A welded stand lifts the headstock of a welding positioner, and we need the wall that closes each of its two ends, 24 a year. It stands upright between a lower and an upper plate, both 500 mm wide and 155 mm apart, and two 15 mm side walls, whose outer faces are 165 mm either side of the middle, butt against its inner face. M16 bolts with 30 mm washers hold the lower plate down 205 mm either side of the middle, the nearest 40 mm in from the plate's end, and are tightened from the open sides; the two ends together take 7 kN of weight and a 2,300 Nm torque that tips the stand sideways, and the stand's top and bottom are milled after welding.

The torque tips the stand across its width, so this wall works in its own plane, where a plain plate is very stiff. I make it of S235, laser-cut, 460 mm wide, 155 mm high and 15 mm thick. Two such walls see 2,300,000 / (2 × 15 × 460² / 6) = 2.2 MPa, so strength decides nothing.

The width reaches past the side walls to support the upper plate near its edges, and leaves 20 mm at each end for a weld. With the wall flush with the lower plate's end, its 15 mm leaves 10 mm beside the nearest washer.

It needs no holes, since the bolts are reached from the sides. It needs no machining either, because the stand is milled after welding. The outline is broken 0.3 mm on both faces, as hands meet it.

The model, in CadQuery:

```python
"""Riser end."""

import cadquery as cq

EDGE_BREAK = 0.3  # on cut edges that a hand meets
RAIL_TOP = 420
DECK = 20
DECK_TOP = RAIL_TOP + DECK
RISER_TOP = 640
RISER_FOOT = 20
RISER_LID = 25
RISER_WALL = 15
RISER_HIGH = RISER_TOP - RISER_LID - DECK_TOP - RISER_FOOT
RISER_END_HALF = 230

result = (
    cq.Workplane("XY")
    .box(2 * RISER_END_HALF, RISER_HIGH, RISER_WALL, centered=(True, False, False))
    .faces("|Z")
    .edges()
    .chamfer(EDGE_BREAK)
)
```
